Small marks on a welding robot's arm show the operator by eye where a joint stands near its zero; the exact setting is done with pins in other holes. Each mark lies on a spot milled with a cutter at least 22 mm across in a painted casting, over a central M3 thread 6 mm deep. The castings' edges cut these spots short: the one on the upper arm's lug is a band 19 mm wide, and the two on the elbow housing end 6.5 and 8.5 mm above the thread, at the housing's top edge, and 5 and 6 mm from it on the other side, at a cast pocket. It carries no load but meets spatter, grease and wiping, and at three per robot 900 are needed a year.

The mark has to stay visible against paint for years, so it is bare stainless steel, laser cut from 2 mm sheet and tumbled. It needs no coating that spatter could burn off.

It is a 16 × 13 mm rectangle, because straight edges give the eye something to line up. With its corners rounded to 1 mm it measures 19.8 mm across the diagonal, more than the castings leave of the spots, so its long edges must lie along the lug or the housing's top edge. It then lies wholly on the lug. On the elbow housing a lower corner stands about 3 mm out over the pocket, which does no harm: it carries no load, and there is metal all round under the 5.7 mm screw head.

By themselves the marks have nothing to be lined up with. At J2's zero its mark stands 30° round from the turret's zero ear, and the two on the elbow housing are on the side away from the upper arm, where they cannot show J3's zero. The designers of the turret, the upper arm and the elbow housing are therefore asked for two lines, 1 mm wide and 0.5 mm deep, cut on the assembled robot with the joints pinned at zero, and filled with black paint, which keeps rust out of the turret's iron. One runs across the rim of the turret's J2 flange, opposite a short edge of the mark and about 9 mm from it. The other runs across the rim of the elbow housing and the upper arm's hub, beside J3's zero holes. It shows J3's zero without a plate, so the two plates on the elbow housing have no use, and its designer is asked to leave them out, with their spots and threads. One plate per robot, 300 a year, is then enough.

One 3.4 mm hole takes the screw. The 2 mm thickness leaves 4 mm of an M3 × 6 button screw in the casting, short of the bottom of its thread.

The model, in build123d:

```python
"""Zero plate."""

import math
from functools import cache
from typing import NamedTuple
from build123d import *

LEAD_IN = 0.5
CLEAR = {3: 3.4, 4: 4.5, 5: 5.5, 6: 6.6, 8: 9, 10: 11, 12: 13.5}
CENTRE = [(0, 0)]


class Seat(NamedTuple):
    """A stepped bore under a face. Steps: (diameter, depth), with True added for an H7 seat, which has a lead-in. Depth 0 only faces it."""
    face: Plane
    steps: list
    over: float = 7  # how far above the face the cut begins


class Flat(NamedTuple):
    """A milled face inside an outline of rounds."""
    face: Plane
    rounds: list
    over: float = 7


def turned(profile, plane=Plane.XY):
    """The solid that a closed profile of (radius, height) gives about the plane's normal."""
    points = [p for p, q in zip(profile, [*profile[1:], profile[0]]) if p != q]
    section = Face(Wire.make_polygon([plane.from_local_coords((r, 0, h)) for r, h in points]))
    return Solid.revolve(section, 360, Axis(plane.origin, plane.z_dir))


def tangents(rounds):
    """For each round (x, y, radius; negative for a hollow), the directions in which an outline meets and leaves it, anticlockwise."""
    leaves = []
    for (x0, y0, r0), (x1, y1, r1) in zip(rounds, [*rounds[1:], rounds[0]]):
        leaves.append(math.atan2(y1 - y0, x1 - x0) - math.acos((r0 - r1) / math.hypot(x1 - x0, y1 - y0)))
    return [(a, a + math.copysign((b - a) * math.copysign(1, r) % math.tau, r)) for a, b, (_, _, r) in zip([leaves[-1], *leaves], leaves, rounds)]


def outline(rounds, plane=Plane.XY, inset=0):
    """Arcs and their tangents, drawn round the rounds like a belt."""
    arcs = [[plane.from_local_coords((x + (r - inset) * math.cos(t), y + (r - inset) * math.sin(t))) for t in (a, (a + b) / 2, b)] for (x, y, r), (a, b) in zip(rounds, tangents(rounds))]
    return Wire([edge for arc, after in zip(arcs, [*arcs[1:], arcs[0]]) for edge in (Edge.make_three_point_arc(*arc), Edge.make_line(arc[2], after[0]))])


def block(x0, x1, y0, y1, r):
    return [(x0 + r, y0 + r, r), (x1 - r, y0 + r, r), (x1 - r, y1 - r, r), (x0 + r, y1 - r, r)]


def prism(rounds, plane, low, high, inset=0):
    return Solid.extrude(Face(outline(rounds, plane.offset(low), inset)), plane.z_dir * (high - low))


def cutters(*features):
    """What the tools take away for these features."""
    solids = []
    for f in features:
        if isinstance(f, Flat):
            solids.append(prism(f.rounds, f.face, 0, f.over))
        elif isinstance(f, Seat):
            profile, top = [(0, f.over)], f.over
            for d, depth, *fit in f.steps:
                profile += [(d / 2 + LEAD_IN, top), (d / 2, top - LEAD_IN)] if fit else [(d / 2, top)]
                profile.append((d / 2, top := -depth))
            solids.append(turned([*profile, (0, top)], f.face))
        else:
            mouth = [(f.sink[0] / 2, f.over), (f.sink[0] / 2, -f.sink[1]), (f.d / 2, -f.sink[1])] if f.sink else [(f.d / 2, f.over)]
            core, end = round(f.d - f.pitch, 1) / 2, f.depth + (0 if f.through else 3 * f.pitch)
            foot = [(core, -f.depth), (core, -end)] if end > f.depth else []
            hole = turned([(0, f.over), *mouth, (f.d / 2, -f.depth), *foot, (0, -end)])
            solids += [f.face.location * Pos(x, y) * hole for x, y in f.at]
    return solids


class Sheet(NamedTuple):
    """A flat, its bends (x, y of any point on the line, direction of the flange; all fold up 90 degrees) and the holes drilled after."""
    flat: Sketch
    thick: float
    bends: list = []
    drilled: list = []


K_FACTOR = 0.43


def bend_radius(thick):
    return 1.5 * thick


def allowance(thick):
    return math.pi / 2 * (bend_radius(thick) + K_FACTOR * thick)


def pierced(rounds, *holes, slots=()):
    """A flat inside an outline or a diameter, with holes (diameter, places) and M4 slots along x."""
    with BuildSketch() as flat:
        if isinstance(rounds, list):
            add(Face(outline(rounds)))
        else:
            Circle(rounds / 2)
        for d, places in holes:
            with Locations(*places):
                Circle(d / 2, mode=Mode.SUBTRACT)
        if slots:
            with Locations(*slots):
                SlotCenterToCenter(4, CLEAR[4], mode=Mode.SUBTRACT)
    return flat.sketch


@cache
def zero_plate():
    return Sheet(pierced(block(-8, 8, -6.5, 6.5, 1), (CLEAR[3], CENTRE)), 2)


sheet = zero_plate()

t = sheet.thick
with BuildPart() as part:
    extrude(sheet.flat, amount=t, dir=(0, 0, 1))
    for x, y, heading in sheet.bends:
        way = Vector(1, 0).rotate(Axis.Z, heading)
        start, end = (Plane(Vector(x, y) + way * allowance(t) * k, z_dir=way) for k in (-0.5, 0.5))
        axis = Axis(start.origin + Vector(0, 0, t + bend_radius(t)), way.cross(Vector(0, 0, 1)))
        flange = part.part.split(end, Keep.TOP).translate(-way * allowance(t)).rotate(axis, 90)
        split(bisect_by=start, keep=Keep.BOTTOM)
        revolve(part.faces().filter_by(start).sort_by(Axis(start.origin, way))[-1], axis, 90)
        add(flange)
    for holes in sheet.drilled:
        add(cutters(holes), mode=Mode.SUBTRACT)

result = part.part
```
